- Backbone and earth path of a plate that hangs a breaker and a contactor on an earthed rail. Dry cabinet; 20,000 a year.
- Sizes run back from its front face, up from its lower edge, and sideways from its centreline. Width: 54 mm at most.
- Carrier rail: lips 2.3 thick, fronts 35 back, edges 100.5 and 175.5 up. The plate hooks on the upper lip and swings in.
- Busbar housing: 109 to 162 up, reaching forward to 20 back.
- Device rails on the front, 37 and 137 up: M4 screws at ±17.5, 1.2 Nm. The lower takes 100 N of push or pull.
- A flat wiring duct covers the front, ±9 wide, 97 to 177 up.
- Latch spring: seat 4.6 back; 3 mm rivets, heads 1.8 high, 107.6 and 115.4 up.
- A sliding plug on the back leaves 16 mm free at the centreline. Its 3 mm stop rivet is 182 up.
- Screwdriver access: 6 mm, 92 up.

The frame must conduct, hook and resist bending, so it is one channel of 1.2 mm DC01, zinc plated. A progressive die pierces, embosses and folds it.

Both flanges are cut to the rail's outline. The hook slots are 2.5 mm wide for the 2.3 mm lip, and a notch leaves 0.4 mm under the lower one.

At the housing the flanges are only 6 mm deep. There, 100 N on the lower rail gives about 87 N × 67 mm of bending. A flat strip would see 450 MPa. An embossed rib 3.4 mm deep and the flanges bring it to about 140 MPa. The rib's back is the latch spring's seat at 4.6 mm, and its hollow sinks the 1.8 mm rivet heads below the duct. At its root it is 15.8 mm wide, inside the plug's 16 mm.

Sheet alone holds under two turns of M4 thread. Extruded collars make 2.5 mm, about 3.5 turns.

The model, in FreeCAD:

```python
"""Frame."""

import math

import FreeCAD as App
import Part
from FreeCAD import Vector

PLAY = 0.2
CARRIER_RAIL, LIP_T, SEAT_Y, SLOT_TOP = 75, 2.3, 35, 175.5
LIP_Z, HOOK_Y = SLOT_TOP - CARRIER_RAIL, SEAT_Y + LIP_T + PLAY  # the lower lip's edge; the faces that catch behind the lips
WIDTH, HEIGHT, SHEET, BEND_R, EDGE_R = 54, 190, 1.2, 1.2, 0.6
FLANGE_Y, REAR_Y = 6, 44
HORN_Z, EAR_Z, HOOK_Z = 106, 163.5, 170.5
NOTCH_Z, THROAT_Z, CATCH_R = LIP_Z - 0.4, SLOT_TOP - 1.5, 0.4  # the lip rocks in the slot's throat
FLANGE_EDGE = [  # (y, z, corner radius)
    (SEAT_Y, 0, 1), (SEAT_Y, 71, 10), (REAR_Y, 89, 10), (REAR_Y, 95.5, 3),  # foot and nose
    (HOOK_Y, NOTCH_Z, 1), (SEAT_Y, NOTCH_Z, CATCH_R),  # the ramp draws the hooks home; the notch keeps them from lifting
    (SEAT_Y, HORN_Z, 1), (FLANGE_Y, HORN_Z, 4), (FLANGE_Y, EAR_Z, 1), (SEAT_Y, EAR_Z, 1),  # horn, room for the busbar
    (SEAT_Y, THROAT_Z, 1), (SEAT_Y - 1.1, SLOT_TOP - 0.4, CATCH_R), (HOOK_Y, SLOT_TOP + 0.9, CATCH_R), (HOOK_Y, THROAT_Z, 1),  # hook slot
    (HOOK_Y + 1.6, HOOK_Z, EDGE_R), (REAR_Y, HOOK_Z + 0.5, 1), (REAR_Y, 185, 2), (22, HEIGHT, 3)]  # hook and ear
SIDE_WINDOW = [(y, z, 1) for y, z in ((4.4, 16), (23.5, 16), (23.5, 71), (4.4, 71))]
WINDOWS = [(x, z, 9, high) for x in (-17, 17) for z, high in ((170.25, 8.5), (177, 2))] + [(0, 76, 16, 6)]  # x, z, wide, high
MID_HOLE_Z, MID_HOLE_D = 92, 6  # a screwdriver goes through it to the latch
RAIL_Z, SPARE_Z, SCREW_X, THREAD = (137, 37), (107, 97, 57, 7), 17.5, 4
TAPPED = [(x, z) for z in RAIL_Z + SPARE_Z for x in (-SCREW_X, SCREW_X)]
COLLAR_H = 1.3  # extruded thread collars: 3.5 turns of thread, for 1.2 Nm
BEAD_Z, BEAD_L, BEAD_W, BEAD_H, BEAD_R = 135.5, 69, 9, 3.4, 2  # embossed rib that stiffens the waist and runs past horn and ear
BEAD_Y, BEAD_ROOT = SHEET + BEAD_H, BEAD_W + 2 * BEAD_H
RIVET_Z = 182
RIVET_HOLE = 3.1
LEAF_T = 0.7
PRELOAD = 1.2
LEAF_Z = LIP_Z + PRELOAD - LEAF_T / 2
LEAF_RIVETS = (6.2, 14)


def rounded(points):
    """A polygon face from (corner, corner radius)."""
    corners = []
    for i, (p, r) in enumerate(points):
        back = (points[i - 1][0] - p).normalize()
        ahead = (points[(i + 1) % len(points)][0] - p).normalize()
        half = back.getAngle(ahead) / 2
        reach = r / math.tan(half)
        middle = p + (back + ahead).normalize() * (r / math.sin(half) - r)
        corners.append((p + back * reach, middle, p + ahead * reach, r))
    edges = []
    for i, (start, middle, end, r) in enumerate(corners):
        edges.append(Part.LineSegment(corners[i - 1][2], start).toShape())
        if r:
            edges.append(Part.Arc(start, middle, end).toShape())
    return Part.Face(Part.Wire(edges))


def side_prism(points):
    """A prism through both flanges from (y, z, corner radius)."""
    face = rounded([(Vector(-WIDTH, y, z), r) for y, z, r in points])
    return face.extrude(Vector(2 * WIDTH, 0, 0))


def block(x, z, wide, high, r):
    """A block about (x, z) with rounded corners, from the front to BEAD_Y."""
    face = rounded([(Vector(x + i * wide / 2, 0, z + j * high / 2), r)
                    for i, j in ((-1, -1), (1, -1), (1, 1), (-1, 1))])
    return face.extrude(Vector(0, BEAD_Y, 0))


def cylinder(x, z, d, y, length):
    """A cylinder at (x, z) that runs back from depth y."""
    return Part.makeCylinder(d / 2, length, Vector(x, y, z), Vector(0, 1, 0))


# A channel, with both flanges cut to their outline
outer, inner = WIDTH / 2, WIDTH / 2 - SHEET
channel = rounded([(Vector(x, y, 0), r) for x, y, r in (
    (-outer, 0, BEND_R + SHEET), (outer, 0, BEND_R + SHEET), (outer, REAR_Y + 1, 0), (inner, REAR_Y + 1, 0),
    (inner, SHEET, BEND_R), (-inner, SHEET, BEND_R), (-inner, REAR_Y + 1, 0), (-outer, REAR_Y + 1, 0))])
frame = channel.extrude(Vector(0, 0, HEIGHT))
frame = frame.common(side_prism([(-1, 0, 0), *FLANGE_EDGE, (-1, HEIGHT, 0)]))
frame = frame.cut(side_prism(SIDE_WINDOW))

# The embossed rib, with walls at 45 degrees
bead = block(0, BEAD_Z, BEAD_ROOT, BEAD_L + 2 * BEAD_H, BEAD_R + BEAD_H)
bead = bead.makeChamfer(BEAD_H, [e for e in bead.Edges if e.CenterOfMass.y > BEAD_Y - 0.01])
frame = frame.fuse(bead).removeSplitter()
frame = frame.cut(bead.translated(Vector(0, -SHEET, 0)))

# Thread collars, holes and windows
frame = frame.multiFuse([cylinder(x, z, THREAD + SHEET, SHEET, COLLAR_H) for x, z in TAPPED]).removeSplitter()
holes = [cylinder(x, z, THREAD, 0, BEAD_Y) for x, z in TAPPED]
holes += [cylinder(0, z, RIVET_HOLE, 0, BEAD_Y) for z in (RIVET_Z, *[LEAF_Z + z for z in LEAF_RIVETS])]
holes.append(cylinder(0, MID_HOLE_Z, MID_HOLE_D, 0, BEAD_Y))
holes += [block(x, z, wide, high, EDGE_R) for x, z, wide, high in WINDOWS]
frame = frame.cut(holes)

result = frame.removeSplitter()
Part.show(result)
```
